The radio mast of a children's rover is a length of stiff EPDM rubber tube that stands up at face height when a child bends over it. Its open top needs closing.

- Tube: 9 mm outside, 5.8 mm bore, cut square.
- The aerial inside is a 1 mm wire on the tube's axis, which ends 9 mm below the cut. Nothing may touch it.
- The top must have no sharp edge or point.
- It must not hide the aerial behind metal.
- It has to stay on when the mast is bent or pulled.
- Indoor use; 100,000 a year.

Metal is out because of the aerial, so this is a small ABS moulding, glued in. Many common glues hold EPDM poorly, so the glue must be a cyanoacrylate whose maker rates it for EPDM, with a primer if he asks for one. Only the glue keeps the cap on, and a loose cap is small enough for a child to swallow: glued samples must pass a pull and bend test before production.

The head is 9.6 mm across, 0.3 mm over the tube all round, so it covers the sawn edge. It is 4 mm high with a 3.5 mm radius round the top, which leaves only a small flat in the middle. A 5 mm spigot goes into the bore. It tapers from 5.7 to 5.6 mm, so it enters a 5.8 mm bore freely and leaves a film for the glue. It ends 4 mm above the wire.

The spigot is hollow, and the hole runs 2 mm up into the head. That keeps its wall near 1 mm and the crown at 2 mm, so there is no thick lump in the middle to sink. The thickest place left is the head's ring round the hole, at about 3 mm; it may sink slightly, which does no harm on a round tip.

The part in CadQuery (millimetres):

```python
"""Antenna cap. Closes the tube with a round tip."""

from math import radians, tan
import cadquery as cq

DRAFT = 0.7
TUBE_D, TUBE_WALL = 9, 1.6


def lean(height, draft=DRAFT):
    return abs(height) * tan(radians(draft))


cap_r = TUBE_D / 2 + 0.3
post_r = TUBE_D / 2 - TUBE_WALL - 0.1
hole_r = 1.7

# Half section: the post and its core hole are wider at the root by the draft
cap = (
    cq.Workplane("XZ")
    .polyline(
        [
            (0, 2),
            (hole_r, 2),
            (hole_r + lean(7), -5),
            (post_r, -5),
            (post_r + lean(5), 0),
            (cap_r, 0),
            (cap_r, 4),
            (0, 4),
        ]
    )
    .close()
    .revolve(360, (0, 0), (0, 1))
    .faces(">Z")
    .edges()
    .fillet(3.5)
)

result = cap
```
